At the end of each drone arm we need a housing that carries the rotor's motor and encloses its speed controller.

Datum: the rotor's axis where it crosses the arm's axis; x points outward.

- The arm is a 30 mm tube coming from -x. Two 4.2 mm power wires and a 2 mm signal lead run through it to the controller. A separate pinch collar, bored 34.05 mm and 10 mm wide, and two 3 mm blind rivets secure it.
- The motor seats 18 mm above the arm's axis. It has four M4 threads on a 44 mm circle, at 45 degrees to the arm, and a 27.9 mm spigot 1.5 mm high. Its shaft's end washer, 15 mm across, and screw reach 5.5 mm below the seat. The motor's lower bearing, 24 mm across, lies flush with the spigot's end, where only the housing keeps it in.
- Three motor leads come down at x = 32, with a 21 x 8.2 mm plug already fitted.
- The controller measures 70 x 35 x 18 mm, sits on a flat cover that closes the housing from below, and needs moving air.

Thrust is up to 135 N and motor torque up to 5 N m. The air carries dust and drizzle. Quantity: 400 a year.

The motor's seat must stay parallel to the tube's bore, or the rotor tilts. I mill both in one block of 6061. At 400 a year a casting would save little, since the seat, bore and threads would still be machined.

The box is 108 x 58 x 35.5 mm and open below. Its side and outer end walls are 2 mm. The roof is 3.5 mm, because the motor's four screws pull on it. The register is 1.7 mm deep for the 1.5 mm spigot, so the motor lands on its flange. A 20 mm hole clears the shaft's washer and screw, and leaves a floor under the 24 mm bearing. A 25 x 12 mm slot lets the motor's plug through.

A 34 mm neck takes 40 mm of tube in a 30.1 mm bore. It is slit underneath, so the collar can close it, and has a rivet hole on each side. Beyond the tube's end a 24 mm hole leads the wires into the box.

Twenty-five slots, 2.5 mm high, let air through three walls. They also let damp in, which the controller has to stand. With these slots and the wires' hole alone, the lowest opening would be 5.5 mm above the cover, and water could stand round the controller. So the lower edge of each side wall has a notch at x = 0, 5 mm wide and 3 mm high, which drains the box at the cover's level. Four corner posts are tapped M3 for the cover.

The part in CadQuery (millimetres):

```python
"""Motor box."""

import cadquery as cq

ARM_D = 30
SEAT_PLAY = 0.1
PITCH = {2.5: 0.45, 3: 0.5, 4: 0.7, 5: 0.8}  # ISO metric coarse
CLEAR = {3: 3.4, 4: 4.5, 5: 5.5}  # ISO 273 medium
RIVET_HOLE = 3.1
FILLET = 3.2
LEAD_IN = 0.5
SOCKET_D = 34
THROAT_D = 24
SLIT = 1.5
SLIT_SAW = 40
SLIT_DROP = 33.5
BOX_IN, BOX_OUT, BOX_HALF, BOX_BOTTOM, BOX_TOP, BOX_CHAMFER = -59, 49, 29, -17.5, 18, 6
BOX_WALL, BOX_ROOF, BOX_END, BOX_POST_R = 2, 3.5, 6, 4
NECK_END, NECK_SEAT, NECK_RIVET, NECK_SLIT = -97, 40, -76, -80
COVER_SCREWS = [(x, way * y) for x, y in ((45, 25), (-51, 23)) for way in (-1, 1)]
VENT_L, VENT_W, VENT_XS, VENT_ZS, END_VENT_L = 25, 2.5, (-23, 21), (-10, -5, 0, 5, 10), 30
DRAIN_W, DRAIN_H = 5, 3  # a notch in each side wall's lower edge
PHASE_X = 32
PHASE_SLOT = (25, 12)
MOTOR_PCD, SPIGOT_D, SPIGOT_H, SPIGOT_RELIEF = 44, 28, 1.5, 0.2
REGISTER_DEPTH = SPIGOT_H + SPIGOT_RELIEF  # the motor seats on its flange; the register's floor only keeps the bearings in
LIP_D = 21


def bottom():
    return cq.Workplane("XY", origin=(0, 0, BOX_BOTTOM))


def top():
    return cq.Workplane("XY", origin=(0, 0, BOX_TOP))


def pocket(points, height):
    """A prism on the box's bottom plane through (x, y, corner radius)."""
    body = bottom().polyline([(x, y) for x, y, c in points]).close().extrude(height)
    for x, y, c in points:
        corner = cq.selectors.NearestToPointSelector((x, y, BOX_BOTTOM + height / 2))
        body = body.edges(corner).fillet(c)
    return body


(far, far_y), (near, near_y) = COVER_SCREWS[1], COVER_SCREWS[3]
end, start, side, r = BOX_OUT - BOX_WALL, BOX_IN + BOX_END, BOX_HALF - BOX_WALL, BOX_POST_R

box = (
    cq.Workplane("XY", origin=(BOX_IN, 0, BOX_BOTTOM))
    .box(BOX_OUT - BOX_IN, 2 * BOX_HALF, BOX_TOP - BOX_BOTTOM, centered=(False, True, False))
    .edges("|Z and >X").fillet(1)
    .edges("|Z and <X").chamfer(BOX_CHAMFER)
)
neck = cq.Workplane("YZ", origin=(NECK_END, 0, 0)).circle(SOCKET_D / 2).extrude(BOX_IN - NECK_END)
box = box.union(neck)

half = [
    (start, near_y - r - 1, FILLET),
    (near + r + 2, near_y - r - 1, 2),
    (near + r + 2, side, FILLET),
    (far - r, side, FILLET),
    (far - r, far_y - r, 2),
    (end, far_y - r, FILLET),
]
box = box.cut(pocket([*half, *[(x, -y, c) for x, y, c in half[::-1]]], BOX_TOP - BOX_ROOF - BOX_BOTTOM))

# the tube's seat with its lead-in, and the throat behind it
seat_r = (ARM_D + SEAT_PLAY) / 2
seat = (
    cq.Workplane("XY")
    .polyline([
        (NECK_END, 0),
        (NECK_END, seat_r + LEAD_IN),
        (NECK_END + LEAD_IN, seat_r),
        (NECK_END + NECK_SEAT, seat_r),
        (NECK_END + NECK_SEAT, THROAT_D / 2),
        (start, THROAT_D / 2),
        (start, 0),
    ])
    .close()
    .revolve(360, (0, 0, 0), (1, 0, 0))
)
rivets = (
    cq.Workplane("XZ", origin=(NECK_RIVET, 0, 0))
    .circle(RIVET_HOLE / 2)
    .extrude(SOCKET_D / 2 + 0.5, both=True)
)
slit_start = NECK_END - SLIT_SAW
slit = (
    cq.Workplane("XZ")
    .center((slit_start + NECK_SLIT) / 2, -SLIT_DROP)
    .slot2D(NECK_SLIT - slit_start + SLIT_SAW, SLIT_SAW)
    .extrude(SLIT / 2, both=True)
)
box = box.cut(seat).cut(rivets).cut(slit)

# cover screws: the thread, then its tapping drill
box = box.cut(bottom().pushPoints(COVER_SCREWS).circle(3 / 2).extrude(8))
box = box.cut(bottom().pushPoints(COVER_SCREWS).circle((3 - PITCH[3]) / 2).extrude(8 + 3 * PITCH[3]))

# motor mount
box = box.cut(top().circle(SPIGOT_D / 2).extrude(-REGISTER_DEPTH))
box = box.cut(top().circle((LIP_D - 1) / 2).extrude(-BOX_ROOF))
box = box.cut(top().polarArray(MOTOR_PCD / 2, 45, 360, 4).circle(CLEAR[4] / 2).extrude(-BOX_ROOF))
box = box.cut(top().center(PHASE_X, 0).slot2D(*PHASE_SLOT, 90).extrude(-BOX_ROOF))

vents = (
    cq.Workplane("XZ")
    .pushPoints([(x, z) for x in VENT_XS for z in VENT_ZS])
    .slot2D(VENT_L, VENT_W)
    .extrude(BOX_HALF, both=True)
)
end_vents = (
    cq.Workplane("YZ", origin=(BOX_OUT, 0, 0))
    .pushPoints([(0, z) for z in VENT_ZS])
    .slot2D(END_VENT_L, VENT_W)
    .extrude(-BOX_WALL)
)
drain = bottom().rect(DRAIN_W, 2 * BOX_HALF).extrude(DRAIN_H)  # water runs out over the cover
box = box.cut(vents).cut(end_vents).cut(drain)

result = box
```
